Our balance cords end in spliced eyes, and each eye needs something to lie round so that the braid isn't cut by its pin.

The pin is hardened steel, 4 mm thick, fixed across a slot 3.4 mm wide. The cord is a braid of 2 mm; two of the four places have 1.5 mm cord and should take the same piece. Behind the pin, the slot's closed end lies at least 5 mm from the pin's axis for the thick cord and 4.7 mm for the thin one. The cutter leaves the corners of that end rounded to 1.6 mm. The pull reaches 590 N, and the eye swings a little on its pin each time the arm moves. Nobody will oil it. Four go into each machine, so 800 a year.

At 800 a year and this size, it is a bar job: turned from brass rod, grooved, drilled and parted off. Brass runs dry on a hardened pin. The pressure is 590 / (4 × 3.2) = 46 MPa, and the movement is small and slow.

The slot's end sets the groove. With a root of 6 mm diameter, a 2 mm cord reaches 3 + 2 = 5 mm from the axis, just the room there is; the thinner cord reaches 4.5 mm. The groove is 2 mm wide and 1 mm deep, so half the thick cord lies between lips, which keep it off the slot's walls.

Outside it measures 8 mm, and it is 3.2 mm wide, 0.2 mm less than the slot. The 4.1 mm bore lets it swing and leaves 0.95 mm of brass under the cord.

With square edges it wouldn't go into the shortest slot, the one that ends 4.7 mm from the pin's axis. At 4 mm from the axis the rounded corners leave a width of only 2.85 mm there, and square lips would be 3.2 mm wide; the 5 mm slot, with 3.17 mm, would just catch them too. So each outer edge has a chamfer that takes 0.3 mm off the rim's width and runs 0.6 mm down the face. It clears the corners of the shortest slot by 0.07 mm and leaves each lip 0.3 mm wide at the rim; 0.5 mm at 45° would clear them too, but leave only 0.1 mm, an edge that could cut the braid.

The part in FreeCAD (millimetres):

```python
"""Thimble. A cord's spliced eye lies round it and swings with it on its pin."""

import FreeCAD as App
import Part
from FreeCAD import Vector

CORD_D = 2
THIMBLE, THIMBLE_PIN = (8, 3.2), 4
THIMBLE_BEVEL = (0.6, 0.3)  # down the face and off the rim; clears the rounded corners of the slot's end


def section(points):
    """Half the section of a round piece, through (radius, z)."""
    corners = [Vector(x, 0, z) for x, z in points]
    return Part.Face(Part.makePolygon(corners + corners[:1]))


r, half, bore = THIMBLE[0] / 2, THIMBLE[1] / 2, THIMBLE_PIN / 2 + 0.05
face, rim = r - THIMBLE_BEVEL[0], half - THIMBLE_BEVEL[1]
thimble = section([
    (bore, -half), (face, -half), (r, -rim), (r, -CORD_D / 2), (r - 1, -CORD_D / 2),
    (r - 1, CORD_D / 2), (r, CORD_D / 2), (r, rim), (face, half), (bore, half),
]).revolve(Vector(0, 0, 0), Vector(0, 0, 1), 360)

result = thimble
Part.show(result)
```
